A floor robot's infrared sensors and remote-control receivers look out through this dark window, which hides them and takes direct knocks from furniture. It is bonded into a recess 1.8 mm deep in the curved ABS bumper, whose outer radius falls from 159.95 mm at 27 mm above the floor to 159.64 at 56. The recess spans 77° each side of the nose and runs from 34 to 56 mm high, but more than 149.73 mm to either side of the robot's midplane it reaches down to 27. The step there is a flat face parallel to the midplane, so it lies at about 71.3° on the recess's floor and 69.5° at the bumper's face; the outer face should be flush, and 100,000 are needed a year.

The window must look black, pass infrared and survive being hit. Polycarbonate with an infrared-passing dye does all three; acrylic passes the light as well but cracks more easily.

It is 1.75 mm thick, which leaves 0.05 mm for the bond in the 1.8 mm recess and keeps the face flush. The upper and lower edges stand back 0.1 mm, and each end 0.05°, about 0.14 mm, so the long arc drops in without force.

The outer face follows the bumper's slight taper, so no step shows along the edge. The two ends drop to 27.1 mm as feet in the deeper corners of the recess. Their inner edges are cut parallel to the midplane, 149.83 mm from it, and so follow the recess's flat step with 0.1 mm to spare. A radial cut at 71.5° also clears the step, but leaves a hollow beside each foot, 5.7 mm wide at the face and up to 1.8 mm deep. The parallel cut alone runs out at the face in a sharp edge of about 20°, which would fill badly and chip, so the tip is blunted to about 0.5 mm; a shallow groove about 1.6 mm wide and 0.6 mm deep remains. The piece is injection moulded and gated on its lower edge, away from the faces that the sensors look through.

CAD program (build123d, mm):

```python
"""Window."""

import math
from build123d import *

RADIUS = 160
DRAFT = 0.6
LEAN = math.tan(math.radians(DRAFT))
BUMPER_Z = 22
WINDOW_ANGLE, WINDOW_LOW, WINDOW_Z, WINDOW_TOP, WINDOW_T = 77, 27, 34, 56, 1.7
FOOT_Y, TIP_T = 149.83, 0.5  # the feet's inner edges, 0.1 clear of the recess's flat step, and the thickness of their blunted tips


def wall_r(z):
    """The radius of the body's drafted outer wall at that height."""
    return RADIUS - (z - BUMPER_Z) * LEAN


def outline(*corners, r=0):
    """A polygon; a corner's third number, or else r, rounds it."""
    with BuildSketch() as sketch:
        Polygon(*[c[:2] for c in corners], align=None)
        for c in corners:
            if radius := (c[2] if len(c) > 2 else r):
                fillet(sketch.vertices().sort_by_distance((c[0], c[1], 0))[0], radius)
    face = sketch.face()
    return face if face.normal_at().Z > 0 else -face


def turned(*corners, start=0, arc=360):
    """A solid of revolution about z, from its section in (radius, height)."""
    return Solid.revolve(Rot(0, 0, start) * Plane.XZ.location * outline(*corners), arc, Axis.Z)


def band(inside, outside, z0, z1, start, end):
    """A curved strip that follows the body's wall, between two offsets from it."""
    return turned((wall_r(z0) + inside, z0), (wall_r(z0) + outside, z0), (wall_r(z1) + outside, z1), (wall_r(z1) + inside, z1), start=start, arc=end - start)


end = WINDOW_ANGLE - 0.05
tip = math.degrees(math.asin(FOOT_Y / (wall_r((WINDOW_LOW + WINDOW_Z) / 2) - TIP_T)))
with BuildPart() as window:
    add(band(-WINDOW_T - 0.05, 0, WINDOW_LOW + 0.1, WINDOW_TOP - 0.1, -end, end))
    # The room between the feet: a radial cut blunts their tips, a flat one follows the recess's step
    add(band(-3, 1, WINDOW_LOW, WINDOW_Z + 0.1, -tip, tip), mode=Mode.SUBTRACT)
    add(Pos(0, -FOOT_Y, WINDOW_LOW) * Solid.make_box(RADIUS + 1, 2 * FOOT_Y, WINDOW_Z + 0.1 - WINDOW_LOW), mode=Mode.SUBTRACT)

result = window.part
```
